An upright steel plate, 216 mm wide and 6 mm thick, slides up and down and carries a 25 kg figure at its upper end. The figure's arm shakes it up to 140 times a minute, so the plate must be stiffened along both long edges. Heights count from its lower edge, depths forward from its front face. Bearing blocks fill the middle to 97 mm from the centre line. Fixed walls stand in front of the plate's edges. With the plate at its lowest, their rear edges lie 22 mm forward at 8 mm height and 53 mm from 104 mm height upward, with a straight slope between. On one side, a 40 mm square tube butts against the stiffener from outside, centred at 242 mm height and 28 mm depth; its inside needs a vent. It is dry there. We want one shape for both sides, 800 a year for 400 machines.

A rib on edge gives the most stiffness for its mass. Two ribs of 4 × 49 mm turn the flat plate into a channel about 80 times as stiff in bending over its full width.

The depth has little freedom. The square tube reaches 48 mm forward and the fixed walls begin at 53, so 49 mm backs the whole tube and leaves 4 mm to the walls. Lower down the walls come closer. There the rib tapers from 49 mm at 140 mm height to 12 mm at its toe, 8 mm above the plate's lower edge. It ends at 268 mm, 6 mm above the tube, which leaves room for a weld.

A 12 mm hole at the tube's centre vents it. Both ribs have it, so one laser-cut shape of S235 serves left and right. They are stitch-welded to the plate while it lies clamped flat, and zinc plated with it.

CAD program (CadQuery, mm):

```python
"""Carriage rib. One is stitch-welded along each edge of the carriage, which lies clamped flat, and makes a channel of it."""

import cadquery as cq

POST_Y = 142
BUSH_H = 21
CARRIAGE_Y = POST_Y + BUSH_H
CARRIAGE_Z = 1000
RIB_T = 4
RIB_TOE = 12
RIB_D = 49
RIB_Z = (1008, 1140, 1268)
STRUT_AT = (135, 1242)
STRUT_VENT = 12

toe, knee, top = (z - CARRIAGE_Z for z in RIB_Z)
rib = (
    cq.Workplane("YZ")
    .polyline([(0, toe), (0, top), (-RIB_D, top), (-RIB_D, knee), (-RIB_TOE, toe)])
    .close()
    .moveTo(STRUT_AT[0] - CARRIAGE_Y, STRUT_AT[1] - CARRIAGE_Z)
    .circle(STRUT_VENT / 2)
    .extrude(RIB_T / 2, both=True)
)
rib = rib.faces(">Z").edges("<Y").fillet(3)
rib = rib.faces("<Z").edges("<Y").fillet(3)

result = rib
```
